A control box of about 0.9 kg rides in a pouch on the wearer's belly, and the panel between box and body must carry it and join pouch and belt. Taking the pouch's centreline and base line as datum, the pouch's front is sewn on along an edge 266 mm wide at the top (height 290) and up to 288 mm near the bottom, while the belt's front flap, 73 mm high from height 217 up, ends 138.5 mm out on each side. The box has four M4 fixings at 74 mm either side, at heights 103 and 170, with 6 mm shoulder sleeves 2.4 mm long; a flat bundle of tubes and leads, 22 × 4 mm, leaves at the upper left, seen from the front, and a 6 mm hose and a 4 mm lead at the right. Fifty a year are needed.

The panel lies against the body, so it is a flat piece of 3 mm fabric with no frame. Laser cutting gives outline, windows and holes in one pass, and a new pattern costs nothing.

Its lower outline follows the pouch front's edge, so the two can be sewn edge to edge. Above height 217 it widens to 277 mm, to meet the flap's ends and take the belt's pull, and it stops at 290.

The box's 9 N is shared by four 6.2 mm holes, little more than 2 N each. The cloth is 0.6 mm thicker than the sleeves are long, so the washers grip it before the sleeves seat on the box.

A 32 × 10 mm window near the top left passes the flat bundle. One of 20 × 22 mm at the right, centred at height 238, passes the supply hose and lead one above the other. Both have 4 mm corners, against tearing.

CAD program (OpenSCAD, mm):

```openscad
// Pouch back. It carries the box; its upper part reaches out to the flap's ends and is sewn into the belt.
//
// It is drawn flat, as seen from the front: X runs from the pouch's centreline, Y up from its base line.
// BOX and the windows' places are taken from the pouch as worn, where that height is Z.

$fn = 96;
eps = 0.01;

POUCH_BACK = -72;
POUCH_TOP = 290;
POUCH_EDGE = [[133, 300], [133, 250], [133, 200], [132, 150], [132, 110], [134, 75], [138, 44], [143, 22], [144, 9],
              [138, 1.5], [126, 4], [108, 10], [75, 15], [38, 17], [0, 18]];
PANEL_T = 3;
FLAP_T = 2;
FLAP_GAP = 3.5;
FLAP_FROM = 217;
BELT_H = 74;
HOSE_WINDOW = [-110, 281, 32, 10];  // x, z, width, height in the pouch's back
SUPPLY_WINDOW = [114, 238, 20, 22];
BOX = [0, POUCH_BACK, 260];  // the middle of the box's top face
SLEEVE_HOLE = 6.2;
HANGERS = [for (x = [-74, 74], y = [-90, -157]) [x, y]];
POUCH_HALF = POUCH_EDGE[0][0];
EDGE_STEPS = 24;  // facets between two points of the edge

// The pouch's edge as seen from the front, from its upper right corner round the bottom
points = concat(POUCH_EDGE, [for (k = [len(POUCH_EDGE) - 2 : -1 : 0]) [-POUCH_EDGE[k][0], POUCH_EDGE[k][1]]]);
last = len(points) - 1;

function edge_length(k) = k == 0 ? 0 : edge_length(k - 1) + norm(points[k] - points[k - 1]);
EDGE_SPANS = [for (k = [0 : last]) edge_length(k)];

spans = [for (k = [0 : last - 1]) EDGE_SPANS[k + 1] - EDGE_SPANS[k]];
chords = [for (k = [0 : last - 1]) (points[k + 1] - points[k]) / spans[k]];

// Slope at an end of the edge: that of the cubic through the four points there
function end_term(end, dir, j) =
    let (t = [for (k = [0 : 3]) EDGE_SPANS[end + dir * k] - EDGE_SPANS[end]],
         k = j % 3 + 1,
         l = (j + 1) % 3 + 1)
    (points[end + dir * j] - points[end]) / t[j] * (t[k] * t[l] / ((t[k] - t[j]) * (t[l] - t[j])));
function end_slope(end, dir) = end_term(end, dir, 1) + end_term(end, dir, 2) + end_term(end, dir, 3);

// Slopes at all points, for a cubic spline of continuous curvature: elimination, then back substitution
function eliminate(k) =
    k == 0 ? [[0, end_slope(0, 1)]] :
    let (rows = eliminate(k - 1),
         row = rows[k - 1],
         a = spans[k],
         c = spans[k - 1],
         w = 2 * (a + c) - a * row[0])
    concat(rows, [[c / w, (3 * (a * chords[k - 1] + c * chords[k]) - a * row[1]) / w]]);
rows = eliminate(last - 1);

function solve(k) =
    k == last ? [end_slope(last, -1)] :
    let (rest = solve(k + 1))
    concat([rows[k][1] - rows[k][0] * rest[0]], rest);
slopes = solve(0);

function edge_point(k, u) =
    points[k] * ((1 + 2 * u) * pow(1 - u, 2))
    + points[k + 1] * (u * u * (3 - 2 * u))
    + slopes[k] * (spans[k] * u * pow(1 - u, 2))
    - slopes[k + 1] * (spans[k] * u * u * (1 - u));

module pouch_outline() {
    polygon(concat(
        [for (k = [0 : last - 1], i = [0 : EDGE_STEPS - 1]) edge_point(k, i / EDGE_STEPS)],
        [points[last]]
    ));
}

module rounded_rectangle(w, h, r) {
    offset(r = r) square([w - 2 * r, h - 2 * r], center = true);
}

linear_extrude(height = PANEL_T)
difference() {
    union() {
        pouch_outline();
        translate([-(POUCH_HALF + FLAP_GAP + FLAP_T), FLAP_FROM])
            square([2 * (POUCH_HALF + FLAP_GAP + FLAP_T), BELT_H]);
    }
    translate([-200, POUCH_TOP]) square([400, 40]);
    for (window = [HOSE_WINDOW, SUPPLY_WINDOW])
        translate([window[0], window[1]]) rounded_rectangle(window[2], window[3], 4);
    for (p = HANGERS)
        translate([p[0], BOX[2] + p[1]]) circle(d = SLEEVE_HOLE);
}
```
